Each end of a tracked robot's drive shaft runs in a sealed ball bearing, 20 x 42 x 12 mm, and this part holds it on a thin side plate. Datum: the plate's wheel-side face on the shaft axis, z towards the wheel.

The plate is 3.04 mm thick, with a 48 mm bored hole and three M6 clearance holes on a 63 mm circle. The bearing sits from z 0 to 12. On the inboard plate a gearmotor pilot, 41.95 mm in diameter, comes in from behind as far as z -0.5 and must be centred on the bearing.

A 32 mm hub turns with the shaft from z 12 on. Sprocket ribs sweep past at z 14.5, outside radius 33. Other screw heads start at radius 42. The radial load is 0.8 kN, in mud and water. The yearly need is 2,400.

Bearing, plate and gearmotor all have to share one axis, so I turn seat, spigot and seating face in one chucking. Free-cutting steel suits 2,400 small turned parts, and 0.8 kN on a 42 x 12 mm seat is only 1.6 MPa.

The spigot is 47.98 mm in diameter and 2.8 mm long, so it stays inside the plate's thickness. The seat is 41.99 mm, lightly tight on the bearing, and runs on through the spigot, where it also centres the motor's pilot. A 2 mm lip stops the bearing at z 12. Its 36 mm opening clears the turning hub by at least 2 mm all round.

The flange is 75 mm across and 6 mm thick, inside the other screw heads. The 50 mm boss leaves 4 mm of wall round the bearing and 1.5 mm beside the heads of the M6 cap screws. Zinc plating protects it.

The part in CadQuery (millimetres):

```python
"""Bearing housing."""

import cadquery as cq

LEAD_IN = 0.5
EASY = 0.02
CLEAR = {3: 3.2, 4: 4.5, 5: 5.5, 6: 6.6, 8: 9, 12: 12.5}  # clearance holes by screw size
DRIVE_SEAT = 41.99
DRIVE_BEARING = (20, 27, 27.6, 42, 12)
HOUSING_D, HOUSING_T, HOUSING_BOSS_D, HOUSING_L, HOUSING_LIP_D = 75, 6, 50, 14, 36
SPIGOT_HOLE, SPIGOT_L, HOUSING_PCD, HOUSING_BOLTS = 48, 2.8, 63, 3
SPIGOT_D = SPIGOT_HOLE - EASY


seat, width = DRIVE_SEAT, DRIVE_BEARING[4]

flange = cq.Workplane("XY").circle(HOUSING_D / 2).extrude(HOUSING_T).faces("<Z or >Z").edges().chamfer(LEAD_IN)
boss = cq.Workplane("XY").circle(HOUSING_BOSS_D / 2).extrude(HOUSING_L).faces(">Z").edges().chamfer(LEAD_IN)
spigot = cq.Workplane("XY").circle(SPIGOT_D / 2).extrude(-SPIGOT_L)

bottom = cq.Workplane("XY", origin=(0, 0, -SPIGOT_L))
lip_bore = bottom.circle(HOUSING_LIP_D / 2).extrude(SPIGOT_L + HOUSING_L)
seat_bore = bottom.circle(seat / 2).extrude(SPIGOT_L + width)
bolt_holes = (
    cq.Workplane("XY")
    .polarArray(HOUSING_PCD / 2, 0, 360, HOUSING_BOLTS)
    .circle(CLEAR[6] / 2)
    .extrude(HOUSING_T)
)

housing = flange.union(boss).union(spigot).cut(lip_bore).cut(seat_bore)
housing = housing.faces("<Z").edges().chamfer(LEAD_IN)
housing = housing.cut(bolt_holes)

result = housing
```
